A robot drills concrete with long hammer bits, which wander as they start. This bush steadies a 19 mm bit just above the slab and is changed by hand with the bit size.

Heights are from the top face of the lid that holds it, on the bit's axis:
- Lid: 8 mm thick, 48 mm H7 bore, 36 mm from the axis to its front edge.
- Two M4 thumb screws, 61 mm apart across the axis, hold the bush from above.
- Bit: carbide head up to 19.55 mm wide; two spiral lands, each with a 32 mm lead.
- Rising from the hole, the head may be 2 mm off centre and must find its way back in.
- Below, a dust cup with a 48 mm bore begins at −28 mm; air must pass between it and the bush.
- Duty: turning, hammering steel in concrete dust.
- 150 a year in this size.

Abrasion decides the material: O1 tool steel, turned soft, hardened to 60 HRC, then ground in bore and seat.

The bore is 19.8 mm, so the widest head still passes with 0.25 mm to spare. The two lands follow each other every 16 mm. The bush is 32 mm long overall, with about 23 mm of straight bore, so a land always bears in it.

A 15° cone opens the nose by 2 mm all round and gathers a rising head. The nose ends at −26 mm, just above the cup, and is only 27.8 mm wide, which leaves the air a broad ring inside the 48 mm bore.

The seat is ground 0.04 mm under the lid's bore, so the bush lifts out by hand. A sharp corner under the flange could crack in hardening, and no wheel grinds fully into one. The fillet left behind would hold the flange off the lid, since the seat has only 0.02 mm of room all round. So the top 2 mm of the seat has a groove turned in while it is soft, 47.36 mm across (0.3 mm below the finished seat), with 0.3 mm radii at its root. Its lower side slopes at 45° to make room for the radius there, and 5 mm of ground seat below it centres the bush. A flange 72 mm wide and 6 mm thick rests on the lid, flush with its front edge, and has two 4.5 mm holes for the thumb screws.

CAD program (FreeCAD, mm):

```python
"""Guide bush. A hardened slip bush for each size of bit, 13 to 38 mm, about as long as one lead of the flutes. Drawn finished, with stock at 0; for turning, set stock to what bore and seat keep a side for grinding.
Its bore passes the largest head, which the cone in its nose gathers from 2 off centre; the shank stays above it at full depth.
Two thumb screws clamp its flange. With them out it lifts, and the bit tilts out past the chuck"""

import math
import FreeCAD as App
import Part
from FreeCAD import Vector

BIT_D = 19
FOOT_LID = 8
GUIDE_SEAT = 48
GUIDE_PLAY = 0.04
GUIDE_BORE = BIT_D + 0.8
GUIDE_FLANGE = 6
THUMB_SPAN = 61
GUIDE_L = 32 if BIT_D < 30 else 28  # a wide nose ends higher, to let the air over the cup's rim
GUIDE_FLARE, GUIDE_CONE = 2, 15
GROOVE_W, GROOVE_DEEP = 2, 0.3  # under the flange, where the wheel that grinds the seat runs out
Z = Vector(0, 0, 1)
CLEARANCE = {3: 3.4, 3.5: 3.9, 4: 4.5, 5: 5.5, 6: 6.6, 8: 9}


def bolt_circle(d, count=4, start=45):
    return [(d / 2 * math.cos(a), d / 2 * math.sin(a)) for a in (math.radians(start + 360 * k / count) for k in range(count))]


def turned(profile):
    """Revolves (radius, z) points about z."""
    section = Part.makePolygon([Vector(x, 0, z) for x, z in profile + profile[:1]])
    return Part.Face(section).revolve(Vector(0, 0, 0), Z, 360)


stock = 0

r, seat, nose = GUIDE_BORE / 2 - stock, (GUIDE_SEAT - GUIDE_PLAY) / 2 + stock, GUIDE_FLANGE - GUIDE_L
mouth, wall = GUIDE_BORE / 2 + 1.5, GUIDE_BORE / 2 + 4
root = min(wall + 3, GUIDE_SEAT / 2 - 0.6)
cone = (GUIDE_FLARE + stock) / math.tan(math.radians(GUIDE_CONE))
groove = seat - stock - GROOVE_DEEP  # turned to size before hardening
part = turned([(r, nose + cone), (GUIDE_BORE / 2 + GUIDE_FLARE, nose), (wall, nose), (wall, -FOOT_LID - 3), (root, -FOOT_LID),
               (seat - stock - 0.5, -FOOT_LID), (seat, 1 + 2 * stock - FOOT_LID),
               (seat, -GROOVE_W - stock), (groove, GROOVE_DEEP - GROOVE_W), (groove, 0),
               (36, 0), (36, GUIDE_FLANGE - 0.5), (35.5, GUIDE_FLANGE), (mouth, GUIDE_FLANGE), (r, GUIDE_FLANGE - mouth + r)])
# The upper radius ends inside the lid's bore, so the flange lies flat
part = part.makeFillet(GROOVE_DEEP, [e for e in part.Edges if isinstance(e.Curve, Part.Circle) and abs(e.Curve.Radius - groove) < 0.01])
for x, y in bolt_circle(THUMB_SPAN, 2, 0):
    part = part.cut(Part.makeCylinder(CLEARANCE[4] / 2, GUIDE_FLANGE, Vector(x, y, 0)))

result = part
Part.show(result)
```
